This panel closes the right side of a machine cabinet, 30 a year, in a dry, dusty hall. Measured from the conveyor's middle (rear positive) and the floor, it covers two 40 mm square legs at −460 to −420 and 238 to 278, from the sill at 40 up to the deck's underside at 718, and hides the rear panel's edge at 280. A returning slat chain, 82.6 wide, passes through it between 702 and 716. A finger guard is held outside by M5 screws at ±58, height 711. Two console brackets are held by M8 screws at −387 and −302, heights 678 and 704, into a threaded bar behind the panel that takes their load. An M20 cable gland sits at −266, height 690.

The bar behind carries the console, so the panel only has to close the side and stiffen the frame. It is 2 mm S235 sheet, laser-cut flat, welded to the legs and painted with them. At 740 × 678 mm it covers both legs and runs 2 mm past the rear one, over the rear panel's edge.

The chain passes through a notch that is open at the top, as only 2 mm remain between the chain and the deck. The notch is 96 wide with its floor at 696, which leaves 6.7 mm beside the slats and 6 mm under them. Its lower corners have a 5 mm radius.

The bracket holes are 9.5 mm for M8, so that the threads in the bar decide the position and not the panel. Cut edges are broken by 0.3 mm before painting.

CAD program (build123d, mm):

```python
"""Right panel, drawn flat: x runs to the rear from the conveyor's middle, y up from the floor, and z outward from the legs."""

from build123d import *

CUT = Mode.SUBTRACT
SIDES = (-1, 1)  # front and rear, or left and right
CLEAR = {4: 4.5, 5: 5.5, 6: 6.6, 8: 9, 10: 11, 12: 13.5}
FRONT = -460
BACK = 280
SILL, DECK_Z, DECK_T = 40, 730, 12
UNDER = DECK_Z - DECK_T
SHEET = 2
CHAIN_WAY, CHAIN_WAY_Z = 48, 696  # half width and floor of the notches for the return run
TUNNEL_SCREWS = [(s * 58, 711) for s in SIDES]  # x, y of the finger guard's screws
BRACKET_Y = (-415, -330)
BRACKET_SCREW_Z = (678, 704)
BRACKET_SCREW_Y = 28
WALL_GLAND = (-266, 690)


def window(xs, ys, r=0, mode=CUT):
    with Locations((sum(xs) / 2, sum(ys) / 2)):
        size = abs(xs[1] - xs[0]), abs(ys[1] - ys[0])
        RectangleRounded(*size, r, mode=mode) if r else Rectangle(*size, mode=mode)


def circles(d, spots, mode=CUT):
    with Locations(*spots):
        Circle(d / 2, mode=mode)


def side_panel_blank():
    window((FRONT, BACK), (SILL, UNDER), mode=Mode.ADD)
    window((-CHAIN_WAY, CHAIN_WAY), (CHAIN_WAY_Z, DECK_Z), 5)


BRACKET_SCREWS = [(y + BRACKET_SCREW_Y, z) for y in BRACKET_Y for z in BRACKET_SCREW_Z]

with BuildPart() as panel:
    with BuildSketch():
        side_panel_blank()
        circles(CLEAR[8] + 0.5, BRACKET_SCREWS)
        circles(20.5, [WALL_GLAND])
        circles(CLEAR[5], TUNNEL_SCREWS)
    extrude(amount=SHEET)

result = panel.part
```
